- Turns the toothed track of a pool robot; 24,000 are needed a year.
- Datum: the shoulder of its stainless shaft. From there the shaft is 12 mm thick with one flat, 4.8 mm from the axis. A groove for a retaining clip starts at 26.6 mm.
- The track runs from 3 to 27 mm. Its band is 3 mm thick, with inner teeth 2.2 mm high, 3.4 mm wide at the root and 2 mm at the tip. Their pitch is 7.42 mm on the band's middle line.
- The shaft turns at 53 rpm. The same track must turn end wheels of 26 teeth at 37 rpm.
- A bush's flange lies 1 mm behind the shoulder.
- Torque: 4 N m steady, 4.1 N m peak, both ways.
- It runs under chlorinated water with sand in it.

The speeds give the tooth count: 26 × 37 / 53 = 18. With the pitch line 1.5 mm inside the band, the rim's radius is 19.8 mm.

Acetal slides well when wet and moulds accurately, so the grooves need no machining. They are about 1 mm wider than the track's teeth and 0.3 mm deeper, which lets grit out. A flange of 23.8 mm radius stops the track from running inward.

A solid pulley would shrink unevenly. The rim is therefore about 5 mm thick and joined to an 18 mm hub by a web and six ribs of 2 mm.

The shaft's flat carries the torque: 4.1 N m on a lever of 2.4 mm is 1,700 N, or 18 N/mm² on average and 36 N/mm² at the flat's edge if spread over the full 26.5 mm. The moulded bore opens by 0.6° from a waist in its middle toward both ends, so the true pressure there is higher. A stall test has to prove it.

CAD program (CadQuery, mm):

```python
"""Drive pulley. z runs outward along the shaft, whose shoulder, the brief's datum, is at z = 193."""

import math
import cadquery as cq

RIB_ROOT = 0.7
TRACK_FROM = 196
TRACK_T = 3
PITCH, TOOTH_H, TOOTH_BASE, TOOTH_TIP = 7.42, 2.2, 3.4, 2  # the pitch holds on the middle line of the stretched band
PULLEY_TEETH = 18
PULLEY_R = PULLEY_TEETH * PITCH / (2 * math.pi) - TRACK_T / 2
FLANGE_TO = 195.5
RIM_WALL = 5.3
WEB_ROUND, TOOTH_ROOT = 1, 0.7  # where hub and rim stand on a wheel's web, and in its grooves
SHAFT_SHOULDER = 193
SEAT_D = 12
SEAT_FLAT = 4.8
PULLEY_TO = 219.5


def slope(degrees):
    return math.tan(math.radians(degrees))


def peg(d, z0, z1, draft):
    """A round pin of diameter d at z0, which narrows by its draft on the way to z1."""
    length = abs(z1 - z0)
    return cq.Solid.makeCone(d / 2, d / 2 - length * slope(draft), length, cq.Vector(0, 0, z0), cq.Vector(0, 0, z1 - z0))


def outline(x0, x1, y0, y1, z):
    """A rectangle at height z."""
    return cq.Wire.makePolygon([cq.Vector(x0, y0, z), cq.Vector(x1, y0, z), cq.Vector(x1, y1, z), cq.Vector(x0, y1, z)], close=True)


def slab(x0, x1, y0, y1, z0, z1, draft):
    """A block of these sizes at z0, which narrows by its draft on the way to z1."""
    less = abs(z1 - z0) * slope(draft)
    return cq.Solid.makeLoft([outline(x0, x1, y0, y1, z0), outline(x0 + less, x1 - less, y0 + less, y1 - less, z1)], True)


def toothed(radius, teeth, z0, z1):
    """A rim with grooves for the track's teeth, drafted from z0 to z1."""
    ends = []
    for z in (z0, z1):
        less, points = (z - z0) * slope(0.55), []
        for k in range(teeth):
            for width, depth in ((-TOOTH_BASE - 1, 0), (-TOOTH_TIP - 0.9, TOOTH_H + 0.3), (TOOTH_TIP + 0.9, TOOTH_H + 0.3), (TOOTH_BASE + 1, 0)):
                turn = 2 * math.pi * k / teeth + (width / 2 + math.copysign(less * 0.75, width)) / (radius - depth)
                points.append(cq.Vector((radius - depth - less) * math.cos(turn), (radius - depth - less) * math.sin(turn), z))
        section = cq.Face.makeFromWires(cq.Wire.makePolygon(points, close=True))
        roots = sorted(section.Vertices(), key=lambda v: math.hypot(v.X, v.Y))[:2 * teeth]
        ends.append(section.fillet2D(TOOTH_ROOT, roots).outerWire())
    return cq.Solid.makeLoft(ends, True)


def spokes(count, r0, r1, z0, z1, thick=2, start=0):
    spoke = slab(r0, r1, -thick / 2, thick / 2, z0, z1, 0.55)
    return cq.Compound.makeCompound(
        [spoke.rotate(cq.Vector(0, 0, 0), cq.Vector(0, 0, 1), start + 360 * k / count) for k in range(count)]
    )


def d_bore(d, flat, z0, z1):
    """A hole with one flat, of these sizes at z0, which opens by its draft toward z1."""
    return peg(d, z0, z1, -0.6).cut(slab(flat, d, -d, d, z0, z1, 0.6))


def on_flange(edge):
    return abs(edge.Center().z - FLANGE_TO) < 0.01


def off_axis(edge):
    """How far the edge's centre lies from the shaft's axis."""
    return math.hypot(edge.Center().x, edge.Center().y)


def at_spoke_foot(edge):
    """Whether the edge runs along the side of a spoke, where it meets hub, web or rim."""
    c, r = edge.Center(), off_axis(edge)
    turn = math.degrees(math.atan2(c.y, c.x)) % 60 - 30
    across = r * abs(math.sin(math.radians(turn)))
    return SEAT_D / 2 < r < PULLEY_R - RIM_WALL + 0.7 and across < 1.1 and c.z < PULLEY_TO - 3


pulley = (
    cq.Workplane(obj=toothed(PULLEY_R, PULLEY_TEETH, FLANGE_TO, PULLEY_TO))
    .cut(peg(2 * (PULLEY_R - RIM_WALL), PULLEY_TO, FLANGE_TO, 0.7))
    .union(cq.Workplane("XY", origin=(0, 0, SHAFT_SHOULDER)).circle(PULLEY_R + 4).extrude(FLANGE_TO - SHAFT_SHOULDER))
    .union(peg(SEAT_D + 6, FLANGE_TO, PULLEY_TO, 0.7))
)

# the teeth's roots are rounded up to the track's edge
pulley = pulley.edges().filter(lambda e: on_flange(e) and off_axis(e) > 1).fillet(TRACK_FROM - FLANGE_TO)
pulley = (
    pulley.edges("%CIRCLE")
    .filter(lambda e: on_flange(e) and off_axis(e) < 1 and e.radius() < PULLEY_R)
    .fillet(WEB_ROUND)
)

pulley = pulley.union(spokes(6, SEAT_D / 2 + 2, PULLEY_R - RIM_WALL + 1, FLANGE_TO, PULLEY_TO - 2, 2, 30))
pulley = pulley.edges().filter(at_spoke_foot).fillet(RIB_ROOT)

waist = (SHAFT_SHOULDER + PULLEY_TO) / 2
for end in (SHAFT_SHOULDER, PULLEY_TO):
    pulley = pulley.cut(d_bore(SEAT_D + 0.06, SEAT_FLAT + 0.03, waist, end))

result = pulley
```
